- Carries the moving end of one cable chain and the fixed end of another on a gantry carriage.
- Datum: z = 0 on the tops of two upright plates, midway between them. Each plate is 15 mm thick; their outer faces lie at y = ±115, and their tops are 80 mm long in x.
- Chain one, 141 mm wide, lies on top at y = 618 and takes two M6 screws from above, 64 mm apart in y.
- Chain two, 116 mm wide, has its fixed end against the side that looks to −x and rises from there, at y = −178, with two M6 screws 64 mm apart in y.
- Allow 200 N at each chain in any direction, reversing with every move.
- Room: up to 60 mm high above the plates.
- 30 a year; wood dust.

One straight bar across both plates can hold both chains. Chain one is the harder case, 618 − 115 = 503 mm out from its support. A 60 × 40 × 6 tube laid flat takes 200 N × 503 mm = 100 N m at about 10 N/mm² and dips 0.3 mm.

The 60 mm width seats the end link and still leaves 10 mm on each side of the plates' tops for a weld. The 6 mm wall gives the M6 screws one diameter of thread directly in the tube, so no nuts have to be held inside it.

The tube runs from y = −250 to 700, which carries it 11 to 14 mm past the outer edge of each chain. It is sawn from S235 stock and tapped in two faces: on top for the chain that lies there, and in the side for the one that rises beside it. Welding it to the plates keeps both chain ends fixed to each other through every reversal.

The model, in CadQuery:

```python
"""Chain arm. Along y; z = 0 is the middle of the tube, 20 mm above the plates' tops."""

import cadquery as cq

ARM = (60, 40, 6, 9)  # tube: width, height, wall, corner
ARM_Y = (-250, 700)  # from, to
CHAIN_BOLTS = 64
X_CHAIN_Y = 618
Z_CHAIN_Y = -178


def rounded_bar(w, h, r):
    return (
        cq.Workplane("XZ", origin=(0, ARM_Y[1], 0))
        .rect(w, h)
        .extrude(ARM_Y[1] - ARM_Y[0])
        .edges("|Y")
        .fillet(r)
    )


def tube(w, h, wall, r):
    return rounded_bar(w, h, r).cut(rounded_bar(w - 2 * wall, h - 2 * wall, r - wall))


top_holes = (
    cq.Workplane("XY", origin=(0, X_CHAIN_Y, ARM[1] / 2))
    .rarray(1, CHAIN_BOLTS, 1, 2)
    .circle(6 / 2)
    .extrude(-ARM[2])
)
left_holes = (
    cq.Workplane("YZ", origin=(-ARM[0] / 2, Z_CHAIN_Y, 0))
    .rarray(CHAIN_BOLTS, 1, 2, 1)
    .circle(6 / 2)
    .extrude(ARM[2])
)

result = tube(*ARM).cut(top_holes).cut(left_holes)
```
